We need a housing that holds a pivot bush in a swinging plate under a robot vehicle. Three plates per vehicle use it, so 600 a year.

The bush is sintered bronze, 32 mm outside and 40 mm long, and it is pressed in. Its 25 mm bore runs on a fixed journal with only 0.12 mm of play on the diameter. The plate is 12 mm thick mild steel and stands at the middle of the bush's length. Its nearest edge is 38 mm from the pivot's axis. A washer of 36 mm diameter runs against the outer end.

The pivot swings 1.5° each way under up to 5 kN across its axis. Indoors, dry, painted outside.

A 12 mm plate alone would hold less than a third of the bush, so a ring carries it over its full 40 mm. It is turned from thick S355 tube, which wastes little and welds well to the plate.

Outside it is 50 mm, which leaves a 9 mm wall between the press fit and the weld and still 13 mm of plate to the nearest edge. It stands 14 mm proud on each face, with room for a fillet weld all round on both sides.

The 32 mm bore gets its final size only after welding. Shrinkage would otherwise close the bush onto the journal and use up its 0.12 mm of play. Edges are chamfered 0.8 mm, which leads the bush in from either end, so the ring has no wrong way round.

CAD program (OpenSCAD, mm):

```openscad
// Pivot boss.

$fn = 96;

BUSH_D = 32;
BOSS_D = 50;
BOSS_L = 40;

// A turned ring about z, with all four rims chamfered by edge
module ring(bore, d, low, high, edge) {
    rotate_extrude()
        polygon([
            [bore / 2 + edge, low],
            [d / 2 - edge, low],
            [d / 2, low + edge],
            [d / 2, high - edge],
            [d / 2 - edge, high],
            [bore / 2 + edge, high],
            [bore / 2, high - edge],
            [bore / 2, low + edge]
        ]);
}

ring(BUSH_D, BOSS_D, -BOSS_L / 2, BOSS_L / 2, 0.8);
```
